Behind the soft gripping face of a robot's clamp sits a stiff backing that sinks 2 mm when a part is touched. Design that backing. Zero is midway between its two guide pins; x runs across, y up.

- Pins: at x ±7.5 mm, with 3.9 mm shoulders against the rear face and M2.5 ends, 2.5 mm long, of which the first 0.5 mm is an undercut. Round each pin, a spring of 9.5 mm outside diameter pushes on the rear face.
- An M2.5 x 3 set screw at (−5, +9.3) works a switch and is adjusted from the front.
- Pressed home, the backing lands on stops round both pins, at (±12.7, −19.2) and at (±13, +10.3).
- Load: 55 N on any part of the face between y = −19.1 and +10.3.
- A rubber cover, at least 1 mm thick at the edges, grips the rim. The covered face must be at least 30 x 30 mm, and nothing may pass below y = −23.4.
- Damp air; 6,000 a year.

Pins, springs and stops all meet one flat face, so flat sheet is enough: DC01, 2 mm thick, stamped and nickel-plated against the damp.

It measures 33 x 35 mm with 4 mm corners, which suit a stretched cover. Its middle lies 4.4 mm below the pins, so the lower edge is at −21.9 mm and leaves 1.5 mm for the cover.

The thickness follows from two needs. Three M2.5 threads are tapped straight into the sheet, and 2 mm gives the set screw 4.4 pitches, and the pins 3.3 past their undercuts, without bosses or nuts. In bending, the worst place is midway between the upper stops, 26 mm apart: 55 × 26 / 4 = 358 N·mm. Counting only a strip 10 mm wide, that is 54 MPa, well below the sheet's yield.

Two plain 3.2 mm holes serve the die's pilots, which locate the strip from one station to the next.

The model, in FreeCAD:

```python
"""Pad plate.

The origin is the middle of the rear face, 4.4 below the brief's zero, with Z toward the front.
Sizes in _UP are heights above the clamp's rod, which lies 14.7 below that zero.
"""

import FreeCAD as App
import Part
from FreeCAD import Vector

SIDES = (-1, 1)
M2_5 = 2.5
M3_CLOSE = 3.2
SCREW_PITCH_X, SCREW_PITCH_Y = 15, 10
PIN_PITCH = 15
PIN_UP = 14.7
PAD_UP = 10.3
PAD_W, PAD_H, PAD_R = 35, 37, 5
COVER_WALL = 1
PLATE_W, PLATE_H, PLATE_R = PAD_W - 2 * COVER_WALL, PAD_H - 2 * COVER_WALL, PAD_R - COVER_WALL
PLATE_T = 2
TRIP_SCREW_ACROSS = -5
TRIP_SCREW_UP = 24
PILOT_HOLES = [(side * SCREW_PITCH_X / 2, SCREW_PITCH_Y / 2 - PAD_UP) for side in SIDES]
PIN_HOLES = [(side * PIN_PITCH / 2, PIN_UP - PAD_UP) for side in SIDES]
TRIP_HOLE = (TRIP_SCREW_ACROSS, TRIP_SCREW_UP - PAD_UP)

plate = Part.makeBox(PLATE_W, PLATE_H, PLATE_T, Vector(-PLATE_W / 2, -PLATE_H / 2, 0))
corners = [e for e in plate.Edges if abs(e.CenterOfMass.z - PLATE_T / 2) < 1e-6]
plate = plate.makeFillet(PLATE_R, corners)

# Plain holes for the die's pilots
holes = [Part.makeCylinder(M3_CLOSE / 2, PLATE_T + 2, Vector(x, y, -1)) for x, y in PILOT_HOLES]
holes += [Part.makeCylinder(M2_5 / 2, PLATE_T + 2, Vector(x, y, -1)) for x, y in [*PIN_HOLES, TRIP_HOLE]]

result = plate.cut(holes)
Part.show(result)
```
